Two ropes leave the bottom of a sensor box on a leg brace through one hole and spread to either side of the ankle. They need a smooth guide there.

- The ropes are stainless, 1.2 mm each, side by side, with up to 150 N in each.
- They run 31 mm in and out at every step and leave at about 62° to the hole's axis.
- The hole is 8.0 mm, straight through an aluminium block 7 mm thick, with a 0.3 mm chamfer on the underside.
- On the underside, another fitting of 7.6 mm diameter has its centre 10.5 mm away.
- Inside the box, nothing may stand above the block's top face, as moving parts come close.
- Low friction matters, since it takes force from the foot. Light grease is allowed.

Quantity: two a year.

The guide is turned from acetal, which slides well on steel rope and is quick to make in ones and twos.

The ropes bend over a bell mouth of 8 mm radius, 13 times the rope's diameter across the bend. It turns through 66°, a little more than the 62° at which they leave, so they never touch an edge. The bore is 2.6 mm for two ropes side by side.

That bell opens to 12.1 mm, so the flange is 13 mm. This still clears the neighbouring fitting by 0.2 mm.

The ropes push the guide upward: 300 × (1 - cos 62°) = 159 N. The 2.5 mm flange therefore sits under the block and takes this push directly. The shank, 8.08 mm for a light press, keeps the guide from dropping out when the ropes are slack. It also takes their sideways pull, at most 300 × sin 62° = 265 N, which is 4.7 MPa on average over 8 × 7 mm and easy for acetal. It is 7 mm long and ends flush with the block's top.

The model, in FreeCAD:

```python
"""Midfoot fairlead."""

import math
import FreeCAD as App
import Part
from FreeCAD import Vector

LEAD_IN = 0.3
BLOCK_H = 7
FAIRLEADS = [(6, 7.6, (2.6, 18, 24)), (8, 13, (2.6, 8, 66))]  # the neighbouring fitting, then this guide: shank, flange, bell mouth (bore, radius, angle); the ropes press them up against the block
FAIRLEAD_T, PLASTIC_PRESS = 2.5, 0.08


def polar(r, angle):
    return r * math.cos(math.radians(angle)), r * math.sin(math.radians(angle))


def bell_mouth(bell):
    """The arc of a bell mouth, from the bore up to the top of the flange."""
    bore, radius, angle = bell
    _, depth = polar(radius, angle)
    points = []
    for a in (0, angle / 2, angle):
        along, up = polar(radius, a)
        points.append(Vector(bore / 2 + radius - along, 0, FAIRLEAD_T - depth + up))
    return Part.Arc(*points).toShape(), points[0], points[-1]


def fairlead(shank, flange, bell):
    """From under its flange, z out of the box."""
    r, c = (shank + PLASTIC_PRESS) / 2, LEAD_IN
    arc, throat, mouth = bell_mouth(bell)
    corners = [
        mouth,
        Vector(flange / 2, 0, FAIRLEAD_T),
        Vector(flange / 2, 0, 0),
        Vector(r, 0, 0),
        Vector(r, 0, c - BLOCK_H),
        Vector(r - c, 0, -BLOCK_H),
        Vector(bell[0] / 2, 0, -BLOCK_H),
        throat,
    ]
    profile = Part.Wire([arc] + Part.makePolygon(corners).Edges)
    return Part.Face(profile).revolve(Vector(0, 0, 0), Vector(0, 0, 1), 360)


result = fairlead(*FAIRLEADS[1])
Part.show(result)
```
